This is the service cover of a gas and mains box on a cabinet's side wall. It should come off with few screws, but never without a tool, as there is 110 V behind it.

Measure x outward from the wall, y backward and z up from the box's lower front corner. Seen from the side the box is 250 mm in y and 300 mm in z, its upper front corner cut off by 125 mm at 45 degrees. Its 1 mm walls end in rims that reach 14 mm in from the outline along bottom, front, slope and top, with their inner faces at x = 79. The cover slides in behind them from the rear.

Supports inside the box end at x = 77.4. The rear wall's outer face is at y = 249 and has M3 nuts at x = 72, z = 45 and 255. The cover must be earthed through its screws. We make 400 boxes a year.

The rims already hold four edges, so only the rear needs screws. I use a flat plate with one bend: a 14 mm flange that laps the rear wall, with two 3.4 mm holes for the M3 screws.

Between supports and rims there is 79 − 77.4 = 1.6 mm. Sheet of 1 mm leaves 0.3 mm on either side, enough to slide. At the supports, a finger can press the cover in by 0.6 mm at most, if it lay against the rims before.

The plate's outline is 2.5 mm inside the box's. That clears the 1 mm walls by 1.5 mm and still leaves 11.5 mm behind the rims, too much for it to spring out. The front corners are rounded to 2 mm.

Stainless 304 stays bare, so the screws can earth the cover without any paint to scrape away. It is laser-cut and folded once, which suits 400 a year.

CAD program (build123d, mm):

```python
"""Box cover."""

from build123d import *

SKIN = 1
BOX_W = 80
BOX_D = 250
BOX_H = 300
SLOPE = 125
BOX_RIM = 14
COVER_X, COVER_SCREWS = BOX_W - SKIN - 0.3, [(72, 45), (72, 255)]
REAR_X = 33
CUT = Mode.SUBTRACT
TO_BACK = Rot(-90, 0, 0)


def folded(corners, t, length, plane, radii=None):
    """A bent strip, centred on the plane. The sheet lies left of the corners; inside radii are t unless given."""
    right = [Vector(c) for c in corners]
    normals = [Vector(a.Y - b.Y, b.X - a.X).normalized() for a, b in zip(right, right[1:])]
    left = [p + (m + n) * t / (1 + m.dot(n)) for p, m, n in zip(right, normals[:1] + normals, normals + normals[-1:])]
    with BuildPart() as strip:
        with BuildSketch(plane.offset(-length / 2)) as section:
            Polygon(*right, *left[::-1], align=None)
            for k, r in enumerate(radii or [t] * (len(right) - 2), 1):
                inner, outer = (left, right) if normals[k - 1].cross(normals[k]).Z > 0 else (right, left)
                fillet(section.vertices().sort_by_distance(inner[k])[0], r)
                fillet(section.vertices().sort_by_distance(outer[k])[0], r + t)
        extrude(amount=length, dir=plane.z_dir)
    return strip.part


def holes(d, *places, depth=12):
    with Locations(*places):
        Cylinder(d / 2, depth, mode=CUT)


BOX_OUTLINE = [(BOX_D, BOX_H), (SLOPE, BOX_H), (0, BOX_H - SLOPE), (0, 0), (BOX_D, 0)]


def on_rear(z, x=REAR_X):
    return Pos(x, BOX_D - SKIN, z) * TO_BACK


def box_plate(x, inset):
    """The front part of a plate that lies inside the box's walls."""
    with BuildPart() as plate:
        with BuildSketch(Plane.YZ.offset(x)) as outline:
            Polygon(*BOX_OUTLINE, align=None)
            offset(amount=-inset)
            fillet(outline.vertices().sort_by(Axis.X)[:3], 2)
            split(bisect_by=Plane.YZ.offset(BOX_D - 20), keep=Keep.BOTTOM)
        extrude(amount=SKIN)
    return plate.part


with BuildPart() as cover:
    add(box_plate(COVER_X - SKIN, 2.5))
    add(folded([(COVER_X, BOX_D - 20), (COVER_X, BOX_D), (COVER_X - BOX_RIM, BOX_D)], SKIN, BOX_H - 5, Plane.XY.offset(BOX_H / 2)))
    holes(3.4, *[on_rear(z, x) for x, z in COVER_SCREWS])

result = cover.part
```
